A stone saw's blade hood is a shallow stainless box, 97 mm deep inside, whose front sheet comes off whenever the blade is changed. Five of these pieces stand inside and hold that sheet at its distance from the back; the yearly need is 300. The back is 3 mm sheet and stays put. The front is 2 mm sheet with 6.6 mm holes for M6 x 12 screws. The hood's side wall comes as near as 23 mm to a piece's axis. Only the front's few kilograms and its shaking load them, but they stand in water and stone slurry.

The front is taken off often and in the wet, so its threads belong in solid stainless steel. Each piece is 304 round bar, 16 mm thick, sawn to 97 mm, with no coating that slurry could get under.

One end is welded to the back sheet, where a screw head would only be another place to leak. The other has a blind M6 thread, 14 mm deep. The screw passes 2 mm of sheet and engages 10 mm, so it can't bottom, and no grit comes in from behind.

At 16 mm the end gives the thin sheet a broad seat round its 6.6 mm hole. It also leaves 23 - 8 = 15 mm to the side wall, so slurry can be washed out between them.

The part in FreeCAD (millimetres):

```python
"""Hood stud."""

import FreeCAD as App
import Part
from FreeCAD import Vector

Z = Vector(0, 0, 1)
PITCH = {4: 0.7, 5: 0.8, 6: 1, 8: 1.25, 10: 1.5, 12: 1.75, 16: 2, 18: 1, 20: 2.5}  # coarse threads, except M18, which is a fine one
HOOD_DEPTH = 97


def holes(shape, d, spots, way, depth):
    for spot in spots:
        shape = shape.cut(Part.makeCylinder(d / 2, depth, spot, way))
    return shape


def blind_threads(shape, d, spots, way, depth):
    """Tapped to depth, drilled three pitches deeper."""
    core, drilled = d - PITCH[d], depth + 3 * PITCH[d]
    shape = holes(shape, d, spots, way, depth)
    shape = holes(shape, core, spots, way, drilled)
    for spot in spots:
        shape = shape.cut(Part.makeCone(core / 2, 0, 0.3 * core, spot + way * drilled, way))
    return shape.removeSplitter()


length = HOOD_DEPTH

part = Part.makeCylinder(8, length)
part = blind_threads(part, 6, [Vector(0, 0, length)], -Z, 14)

result = part
Part.show(result)
```
